Where a crane's air hoses leave the boom, they must be held, so that the moving loops beyond never tug at the fittings.

- Three polyurethane hoses run side by side, touching: 8, 4 and 8 mm in diameter. They lie flat on the side of an aluminium rail and cross its slot at right angles.
- The slot is 8.2 mm wide, behind a lip 2.5 mm thick. Its floor lies 10 mm below the rail's face.
- A nut 7 mm thick sits behind the lip, with two M8 threads 30 mm apart, centred on the middle hose. M8 x 20 button-head screws are in stock for it.
- The 8 mm hoses must not slip, nor be pinched shut.
- 150 a year.

The clamp is a small bridge over the hoses. Its recess is 20 mm wide, the sum of the three diameters, and 7.5 mm deep. Screwed down to the rail, it squeezes the 8 mm hoses by 0.5 mm and no more, however hard the screws are turned. The 4 mm line lies loose between them.

The screws set the height. At 10.5 mm, a 20 mm screw fills the nut exactly and stops 0.5 mm short of the slot's floor.

The bridge is 46 mm long, so the screw heads sit fully on it, and 18 mm wide along the hoses. Only 0.8 mm is left between recess and screw holes, which is enough because the screws press on the outer feet.

It is milled from 6061 and drilled across. The recess has 3.4 mm corners that follow the hoses, and the edges are tumbled.

CAD program (CadQuery, mm):

```python
"""Hose clamp."""

import cadquery as cq

TONGUE_T = 10.5
NUT_L = 46
NUT_PITCH = 30
HOSE_D = 8
PILOT_HOSE_D = 4
HOSE_PITCH = HOSE_D + PILOT_HOSE_D
CLAMP_W = 18
CLAMP_GRIP = 7.5

grip = (
    cq.Workplane("XY")
    .box(2 * (HOSE_PITCH - 2), CLAMP_GRIP, CLAMP_W, centered=(True, False, True))
    .edges("|Z and >Y")
    .fillet(3.4)
)

result = (
    cq.Workplane("XY")
    .box(NUT_L, TONGUE_T, CLAMP_W, centered=(True, False, True))
    .cut(grip)
    .edges("|Z and <Y")
    .filter(lambda e: abs(e.Center().x) < HOSE_PITCH)
    .fillet(0.5)
    .edges("|Z and (<X or >X)")
    .fillet(1)
    .faces(">Y")
    .workplane(origin=(0, TONGUE_T, 0))
    .rarray(NUT_PITCH, 1, 2, 1)
    .hole(8.4)
)
```
